The carriage joins a robot's lift tube to its guides and screw drive. Zero: tube axis, underside; y points back.

- Tube, standing at z 40: 128 outside, 106 bore, eight M5 threads on 117, the first on x.
- Two slide plates in front, their rear faces at y -20, x ±62 to ±106: M6 threads at x ±76 and ±92, z 10 and 30; 5 mm dowels at x ±84, z 20.
- Nut housing below: M6 screws from below at (±25, -35), (±9, -46).
- Cable chain end, 22 x 26, at (17, 20), bracket screws M3 at (43, 15) and (43, 25) from below; a 14 mm harness rises into the tube.
- Earth screw M4 at (-14, 47) below. Sensor vane on the face y 0: M3 at x -102, z 15 and 25.

At the top it passes a bracket 66 from the axis in front. Loads: 55 N m from the arm; 2.5 kN peak from the screw at y -112. 400 yearly.

Faces on three sides must be square to each other, so I mill this from 6061-T6: a disc of radius 65 under the tube, with a 20 mm deep wing to each side. The disc covers the tube and clears the bracket by 1 mm.

The loads given put a moment of 2.5 kN x 0.112 m + 55 = 335 N m on the wings. With screws 30 mm from the far edge, four of the eight carry 335 / 0.03 / 4 = 2.8 kN each; a stainless M6 yields near 9.

The corners between disc and slide-plate seats are relieved, so the cutter leaves each seat flat from x 62 outward. A spigot of 105.8, 3 high, centres the tube. The tube's M5 screws sit in counterbores 20 deep, which keeps them short and their heads off the nut housing.

A window of 64 x 62 mm with 10 mm corners passes the chain end and harness. The nut housing's threads are 14 deep.

The part in CadQuery (millimetres):

```python
"""Carriage."""

import math
import cadquery as cq

SIDES = (-1, 1)
PITCH = {2: 0.4, 2.5: 0.45, 3: 0.5, 4: 0.7, 5: 0.8, 6: 1, 8: 1.25, 10: 1.5}
CLEAR = {2: 2.4, 2.5: 2.9, 3: 3.4, 4: 4.5, 5: 5.5, 6: 6.6, 8: 9, 10: 11}
COUNTERBORE = {3: 6, 4: 7.5, 5: 9.5, 6: 11}
SLIP = 0.04
LEAD_IN = 0.5


def both(points):
    """Points and their mirror images across x = 0."""
    return [(side * x, *rest) for side in SIDES for x, *rest in points]


def grid(us, vs):
    return [(u, v) for u in us for v in vs]


def shifted(points, by):
    return [(u + by[0], v + by[1]) for u, v in points]


def about(middle, size):
    return (middle - size / 2, middle + size / 2)


def ring(diameter, count):
    turns = [math.radians(360 * k / count) for k in range(count)]
    return [(diameter / 2 * math.cos(t), diameter / 2 * math.sin(t)) for t in turns]


SEAT_Y = -66
RAIL_X = 84
BLOCK_W = 44
BLOCK_H = 30
CARRIAGE_Z = (99, 139)
CARRIAGE_MID, CARRIAGE_H = sum(CARRIAGE_Z) / 2, CARRIAGE_Z[1] - CARRIAGE_Z[0]
SLIDE_T = 16
CARRIAGE_SINK = 20
SLIDE_Y = SEAT_Y + BLOCK_H + SLIDE_T
WING_X, WING_HOLES = RAIL_X + BLOCK_W / 2, grid(about(0, 16), about(0, 20))
WING_SCREWS = both(shifted(WING_HOLES, (RAIL_X, CARRIAGE_H / 2)))
WING_DOWELS, WING_SEAT_Y = both([(RAIL_X, CARRIAGE_H / 2)]), -2
CARRIAGE_R = 65
CARRIAGE_WINDOW = ((-30, 34), (-22, 40))
CARRIAGE_RELIEF_R = 8.5
DOWEL_D = 5
DOWEL_FREE = DOWEL_D + SLIP / 2
TUBE_D = 128
TUBE_SEAT = 106
SPIGOT = 3
MILLED_SLIP = 0.2
CARRIAGE_HOLES = ring((TUBE_D + TUBE_SEAT) / 2, 8)
HOUSING_SCREWS = both([(25, -35), (9, -46)])
VANE_SCREWS = grid([4 - WING_X], about(CARRIAGE_MID, 10))
CHAIN_Y = 20
HANGER_SCREWS = grid([43], about(CHAIN_Y, 10))
CARRIAGE_EARTH_AT = (-14, 47)


def drill(body, plane, points, diameter, depth):
    """Holes along the plane's normal, or against it if the depth is negative."""
    return body.cut(cq.Workplane(plane).pushPoints(points).circle(diameter / 2).extrude(depth))


def tap(body, plane, points, size, depth):
    """Blind threads, with the core drilled three pitches deeper."""
    body = drill(body, plane, points, size, depth)
    return drill(body, plane, points, size - PITCH[size], depth + 3 * PITCH[size])


def upright(y):
    """The plane square to y, facing the front, with points as (x, z)."""
    return cq.Plane.XZ(origin=(0, y, 0))


bottom = cq.Plane.XY()

# round body with the wings
wings = (
    cq.Workplane("XY", origin=(0, SLIDE_Y, 0))
    .box(2 * WING_X, -SLIDE_Y, CARRIAGE_H, centered=(True, False, False))
)
body = (
    cq.Workplane("XY")
    .circle(CARRIAGE_R)
    .extrude(CARRIAGE_H)
    .union(wings)
    .edges("|Z")
    .edges(cq.selectors.BoxSelector((-CARRIAGE_R - 1, -1, -1), (CARRIAGE_R + 1, 1, CARRIAGE_H + 1)))
    .fillet(CARRIAGE_RELIEF_R)
)

# let the cutter run out of the corners, so that the seats are flat under the slide plates
reliefs = (
    cq.Workplane("XY")
    .pushPoints(both([(RAIL_X - BLOCK_W / 2 + CARRIAGE_RELIEF_R, SLIDE_Y - CARRIAGE_RELIEF_R)]))
    .slot2D(4 * CARRIAGE_RELIEF_R, 2 * CARRIAGE_RELIEF_R)
    .extrude(CARRIAGE_H)
)
body = body.cut(reliefs)

spigot = (
    cq.Workplane("XY", origin=(0, 0, CARRIAGE_H))
    .circle((TUBE_SEAT - MILLED_SLIP) / 2)
    .extrude(SPIGOT)
    .faces(">Z")
    .edges()
    .chamfer(LEAD_IN)
)
body = body.union(spigot)

# way for the harness
(left, right), (front, back) = CARRIAGE_WINDOW
window = (
    cq.Workplane("XY")
    .center((left + right) / 2, (front + back) / 2)
    .rect(right - left, back - front)
    .extrude(CARRIAGE_H + SPIGOT)
    .edges("|Z")
    .fillet(10)
)
body = body.cut(window)

body = drill(body, bottom, CARRIAGE_HOLES, CLEAR[5], CARRIAGE_H)
body = drill(body, bottom, CARRIAGE_HOLES, COUNTERBORE[5], CARRIAGE_SINK)
body = tap(body, bottom, HOUSING_SCREWS, 6, 14)
body = tap(body, bottom, HANGER_SCREWS, 3, 8)
body = tap(body, bottom, [CARRIAGE_EARTH_AT], 4, 9)
body = drill(body, upright(SLIDE_Y), WING_SCREWS, CLEAR[6], SLIDE_Y)
body = drill(body, upright(WING_SEAT_Y), WING_SCREWS, COUNTERBORE[6], -8)
body = drill(body, upright(SLIDE_Y), WING_DOWELS, DOWEL_FREE, SLIDE_Y)
body = tap(body, upright(0), shifted(VANE_SCREWS, (0, -CARRIAGE_Z[0])), 3, 8)

result = body
```
